This connector joins a hollow push rod to the front plate of a slide table. Take the plate's rear face as the datum. An M5 screw comes through the plate and reaches 9.1 mm behind it. The rod is 13 mm in diameter, begins 8 mm behind the plate and has an M10 x 1 thread 11 mm deep. Everything behind the plate has to pass through a 14 mm hole in the housing. Inside the rod, the tip of a turning screw comes within 17 mm of the plate. When the M5 is tightened, the table stands 10 mm out, which leaves 12 mm free behind the plate, and the connector must be held against turning. It carries a push of 250 N and, when the stroke ends, a pull of about 860 N, indoors and dry. The order is for 3,000 pieces a year.

All its working surfaces are round about one axis, so it is turned from free-cutting steel bar and nickel plated against rust. The head is 13 mm in diameter, like the rod, and clears the 14 mm hole by 0.5 mm all round. It is 8 mm long and seats squarely on the rod's end.

Two flats 11 mm apart and 7 mm long start at the plate, where a common spanner reaches them with the table out. The M10 x 1 thread follows behind a relief 8.6 mm in diameter and 2.5 mm long, so the shoulder closes fully. At that relief, with the M5 hole through it, 38 mm² remains and the 860 N pull gives 22 MPa.

The whole piece is 16.5 mm long and stays 0.5 mm short of the turning screw at its closest. The M5 runs right through, with a countersunk mouth.

The model, in build123d:

```python
"""Socket."""

from build123d import *

EDGE = 0.3  # broken edges and lead-ins
ROD_D = 13
SOCKET_THREAD = 10
NECK_UNDER, NECK_L = 1.4, 2.5  # thread relief: how much smaller than the thread's diameter, and its length
SOCKET_HEAD_L, SOCKET_L, SOCKET_FLATS, SOCKET_FLAT_L = 8, 16.5, 11, 7  # flats for a common 11 mm spanner
BASE = (Align.CENTER, Align.CENTER, Align.MIN)


def outline(corners):
    """A face through corners (u, v), or (u, v, radius) where they are rounded."""
    with BuildSketch() as face:
        Polygon(*[c[:2] for c in corners], align=None)
        for u, v, radius in (c for c in corners if len(c) == 3):
            fillet(face.vertices().sort_by_distance((u, v, 0))[0], radius)
    return face.sketch


def turned(profile):
    """The half section (radius, z) of a round piece, ready to revolve about z."""
    return Plane.XZ * outline(profile)


def socket_profile():
    head, thread, neck = ROD_D / 2, SOCKET_THREAD / 2, (SOCKET_THREAD - NECK_UNDER) / 2
    return [(head - EDGE, 0), (head, EDGE), (head, SOCKET_HEAD_L), (neck, SOCKET_HEAD_L), (neck, SOCKET_HEAD_L + NECK_L),
            (thread, SOCKET_HEAD_L + NECK_L), (thread, SOCKET_L - 0.7), (thread - 0.7, SOCKET_L)]


with BuildPart() as socket:
    revolve(turned([(0, 0), *socket_profile(), (0, SOCKET_L)]), Axis.Z)
    with Locations(-Plane.XY):
        CounterSinkHole(2.5, 2.5 + EDGE, counter_sink_angle=90)
    with GridLocations(SOCKET_FLATS + ROD_D, 0, 2, 1):
        Box(ROD_D, ROD_D, SOCKET_FLAT_L, align=BASE, mode=Mode.SUBTRACT)

result = socket.part
```
